Job: the front half of a tilting camera housing under a toy drone's nose. It is set by hand through 90° and must stay where it is put.

Datum is the tilt axis, x along it, y up, z the way the lens looks; mm.

The back half meets yours at z 0, with an outline of 18 x 12.5 and 2.6 corners. It brings 1.4 mm tapping screws at (±6, 0), which reach z 2.8, and dowels 1.2 across and 1.5 long at (5.6, 3.5) and (-5.6, -3.5). It presses the camera forward from z 1.3. The camera is 7.5 square and 3 deep, with a barrel 6 across and 2.5 long in front.

The head hangs in two forks, x 9.8 to 11.2 on each side, with slots 4.3 wide. O-rings of 4 mm bore and 1 mm cord sit between head and forks for friction. Stay within 9.1 of the axis in y and z. Yearly need: 200,000.

The split through the tilt axis decides most of this piece. Each half carries half of both trunnions, so the mould opens along the lens with no undercut there. It is ABS, with walls of 1.1 mm.

The trunnions are 4.1 mm across, for the rings' bore and the 4.3 mm slots, and end at x 11.6, past the forks. The box is 9 mm to each side, which leaves 0.8 mm for the 1 mm rings; squeezed by 0.2 mm, they hold the setting.

The camera's face is at z 1.3 + 3 = 4.3, where a round seat meets it. The barrel passes a 6.1 mm bore and ends at z 6.8, 0.2 mm behind the 7 mm front, so the lens doesn't touch a table.

Two posts cored 1.1 mm take the screws, each tied to the side wall by a rib, and two slots 1.3 mm wide take the dowels. Blocks round plain holes would fill two corners solid, over 3 mm thick against walls of 1.1 mm, and the sides, top and bottom would sink there. So each slot lies in a U of 0.7 mm wall, both from z 0 to the front wall at z 5.2. The U bends round the dowel on the screw's side, and its legs run out to the top wall at one dowel and to the bottom wall at the other. That leaves about 0.8 mm to the side walls and 0.5 mm to the screw posts. The slots hold both dowels in x; in y one bend stops the first dowel downward, the other stops the second upward.

CAD program (CadQuery, mm):

```python
"""Camera front."""

import cadquery as cq

CAMERA_WALL = 1.1
RIB_DRAFT = 0.6
GAP, LEAD_IN = 0.1, 0.3
PILOT_D = 1.1
BOSS_D = 3.2
SHORT_SCREW = 4
CAMERA_W = 18
CAMERA_H = 12.5
CAMERA_FRONT = 7
TRUNNION_D = 4.1
TRUNNION_END = 11.6
CAMERA_DOWEL = (5.6, 3.5)
CAMERA_DOWEL_D = 1.2
DOWEL_WALL = 0.7
CAMERA_SCREW_X = 6
LENS_D = 6
SENSOR_Z = 4.3


def facing(at, z0, z1):
    """A workplane centred on at, at z0, that faces z1."""
    return cq.Workplane(cq.Plane(origin=(*at, z0), xDir=(1, 0, 0), normal=(0, 0, 1 if z1 > z0 else -1)))


def post(at, d, z0, z1, angle=RIB_DRAFT):
    """A round post or cored hole, d across at z0 and narrowing toward z1."""
    return facing(at, z0, z1).circle(d / 2).extrude(abs(z1 - z0), taper=angle)


def lead_in(at, d, mouth, way, size=LEAD_IN):
    """The chamfer of a bore that runs from its mouth along way in z."""
    return post(at, d + 2 * size, mouth, mouth + way * (size + GAP), 45)


def rib(xs, ys, z0, z1, angle=RIB_DRAFT, corner=0):
    """A rib or pocket between xs and ys at z0, narrowing toward z1."""
    outline = cq.Sketch().rect(abs(xs[1] - xs[0]), abs(ys[1] - ys[0]))
    if corner:
        outline = outline.vertices().fillet(corner)
    return facing((sum(xs) / 2, sum(ys) / 2), z0, z1).placeSketch(outline).extrude(abs(z1 - z0), taper=angle)


def camera_box(depth, inset=0):
    return rib((inset - CAMERA_W / 2, CAMERA_W / 2 - inset), (inset - CAMERA_H / 2, CAMERA_H / 2 - inset), 0, depth, 1.5, 2.6 - inset)


def dowel_guide(side, ceiling):
    """A U round a dowel's slot: its bend faces the screw, and its legs end within the top or bottom wall."""
    (x, y), half, corner = CAMERA_DOWEL, (CAMERA_DOWEL_D + GAP) / 2, 0.4
    outer, inner = [((side * (x - by), side * (x + by)), (side * (y - by), side * CAMERA_H)) for by in (half + DOWEL_WALL, half)]
    return (
        rib(*outer, ceiling, 0, corner=corner + DOWEL_WALL)
        .cut(rib(*inner, 0, ceiling, corner=corner))
        .cut(lead_in((side * x, side * y), 2 * half, 0, 1))
        .intersect(camera_box(ceiling, CAMERA_WALL / 2))
    )


def trunnions(way):
    r = TRUNNION_D / 2
    return (
        cq.Workplane("YZ", origin=(CAMERA_W / 2 - 0.6, 0, 0))
        .moveTo(-r, 0)
        .threePointArc((0, way * r), (r, 0))
        .close()
        .extrude(TRUNNION_END - CAMERA_W / 2 + 0.6)
        .mirror("YZ", (0, 0, 0), union=True)
    )


recess = CAMERA_FRONT - 0.7
ceiling = recess - CAMERA_WALL
front = (
    camera_box(CAMERA_FRONT)
    .faces(">Z")
    .edges()
    .fillet(0.8)
    .union(trunnions(1))
    .cut(camera_box(ceiling, CAMERA_WALL))
    .cut(rib((-6.8, 6.8), (-4.3, 4.3), CAMERA_FRONT, recess, 25, 1.8))
    .union(post((0, 0), LENS_D + 2, ceiling, SENSOR_Z))
    .cut(post((0, 0), LENS_D + GAP, SENSOR_Z, CAMERA_FRONT, 0))
)
for side in (-1, 1):
    at = (side * CAMERA_SCREW_X, 0)
    front = (
        front.union(post(at, BOSS_D + 0.1, ceiling, 0))
        .union(rib((at[0], side * (CAMERA_W / 2 - 0.5)), (-1.2, 1.2), ceiling, 0))
        .union(dowel_guide(side, ceiling))  # a U, since a solid block would sink
        .cut(post(at, PILOT_D, 0, SHORT_SCREW, 0))
    )

result = front
```
